- Links a door's stay arm to its track, and ends the door's swing when it reaches the track's end.
- Track: a slot 6.5 mm wide in a painted 1.5 mm steel sheet; travel about 185 mm.
- Arm: runs above the sheet, its underside 3.1 mm over it. A 4 mm stud points down from the arm through the slot.
- Under the sheet a 9 mm washer and a locknut close the stud.
- The arm turns relative to the track as the door opens, so the joint must both slide and swivel.
- Load: about 240 N sideways at the end of the swing, when someone pulls the door's edge with 50 N.
- Opened daily for refilling, never greased. One a machine, 600 a year.

The part must slide and turn in a steel slot without grease, so it is brass, turned as a small top hat from bar in one chucking.

The neck is 6.3 mm in diameter, 0.2 mm less than the slot, and does the guiding. It is 1.8 mm long against a 1.5 mm sheet. The locknut therefore tightens the washer on the neck's end and not on the track, and 0.3 mm of play remains however hard it is done up.

The brim is 3.1 mm high, which is the gap between arm and track, and 12 mm wide, so it spans the slot with almost 3 mm to bear on at each side and keeps the arm level.

At the end stop 240 N bears on 6.3 x 1.5 mm: about 25 MPa, which brass carries easily. The 4.1 mm bore fits over the stud. The nut clamps the slider to the arm, so the round neck does the swivelling, in the slot.

The model, in build123d:

```python
"""Door stay slider, drawn upside down: the brim's face against the arm lies on z = 0, and the neck, which points down in the machine, points up."""

from build123d import *

SHEET = 1.5
RAIL_TOP = 790
DOOR_Z = RAIL_TOP + 0.8
EYE_FLANGE = (10, 0.8)
SLIDER_D = 12
SLIDER_NECK = 6.3
STAY_BORE = 4.1
STAY_PLAY = 0.3
DOOR_STAY_Z = DOOR_Z + SHEET + EYE_FLANGE[1]


def rounded(*corners):
    """A closed outline through corners (x, y) or (x, y, radius)."""
    with BuildSketch() as outline:
        Polygon(*[c[:2] for c in corners], align=None)
        for x, y, radius in (c for c in corners if len(c) > 2):
            fillet(outline.vertices().sort_by_distance((x, y, 0))[0], radius)
    return outline.sketch


def turned(*profile):
    """Adds a body of revolution about z through (radius, height) corners."""
    revolve(Plane.XZ * rounded(*profile), Axis.Z)


STAY_SLIDER = (SLIDER_D, DOOR_STAY_Z - RAIL_TOP, SLIDER_NECK, SHEET + STAY_PLAY)


def top_hat(brim, height, neck, length):
    with BuildPart() as bush:
        turned((STAY_BORE / 2, 0), (brim / 2, 0), (brim / 2, height), (neck / 2, height), (neck / 2, height + length - 0.2), (neck / 2 - 0.2, height + length), (STAY_BORE / 2, height + length))
    return bush.part


result = top_hat(*STAY_SLIDER)
```
